- A spacer post, used in two places on the 8 mm mounting plate of a band sealer; three per machine, 1,800 a year.
- Two posts hang under the plate and carry a sheet guard. The guard's floor is 1.5 mm thick, and its upper face lies 70.5 mm below the plate.
- The third stands on the plate and stops a clutch's case from turning. The case's tab, 2 mm thick, lies 70.5 mm above the plate, with its hole 48 mm from the clutch's axis. The clutch gives up to 1.2 N m.
- Plate, guard and tab all have 4.5 mm holes on the post's axis.
- Room: the guard's end wall stands 9 mm from the axis.
- The guard comes off for service, with a tool. Dry room.

Both places ask for the same 70.5 mm, so one post serves all three. It is 10 mm bright bar in free-cutting steel, cut to length and tapped M4 in both ends. The bar's drawn surface needs no turning, and zinc plating is enough in a dry room.

The clutch sets the load: 1.2 N m / 48 mm = 25 N at the post's tip. At the foot that is 25 x 70.5 = 1,760 N mm, and with the M4 thread taken out of the section the stress is 1,760 / 96 mm³ = 18 N/mm². The foot's flat has a radius of 4.5 mm inside its chamfer, so the screw feels 1,760 / 4.5 = 390 N, which a tightened M4 holds.

With a radius of 5 mm the post stands 4 mm clear of the guard's end wall. The threads are 10 mm deep, so a screw can go 8 mm in through the plate without bottoming.

The model, in FreeCAD:

```python
"""Guard post."""

import FreeCAD as App
import Part
from FreeCAD import Vector

EDGE = 0.5  # chamfer of a turned end
PITCH = {2.5: 0.45, 3: 0.5, 4: 0.7, 5: 0.8, 6: 1, 8: 1.25}  # ISO 261 coarse threads
PLATE_TOP = 1045
PLATE_T = 8
PLATE_Z = PLATE_TOP - PLATE_T
GUARD_Z = 965
GUARD_T = 1.5
GUARD_POST_L = PLATE_Z - GUARD_Z - GUARD_T
GUARD_POST_D, GUARD_POST_TAPS = 10, 10
UP = Vector(0, 0, 1)
DOWN = Vector(0, 0, -1)


def drill(shape, way, places, d, depth):
    """Holes into a face that looks that way."""
    for p in places:
        shape = shape.cut(Part.makeCylinder(d / 2, depth, p, way * -1))
    return shape


def tap(shape, way, places, m, depth):
    """Blind threads, with the core hole three pitches deeper."""
    shape = drill(shape, way, places, m, depth)
    return drill(shape, way, places, round(m - PITCH[m], 1), depth + 3 * PITCH[m])


def rod(d, length, edge=EDGE):
    piece = Part.makeCylinder(d / 2, length)
    return piece.makeChamfer(edge, [e for e in piece.Edges if isinstance(e.Curve, Part.Circle)])


post = rod(GUARD_POST_D, GUARD_POST_L)
post = tap(post, DOWN, [Vector(0, 0, 0)], 4, GUARD_POST_TAPS)
post = tap(post, UP, [Vector(0, 0, GUARD_POST_L)], 4, GUARD_POST_TAPS)

result = post
Part.show(result)
```
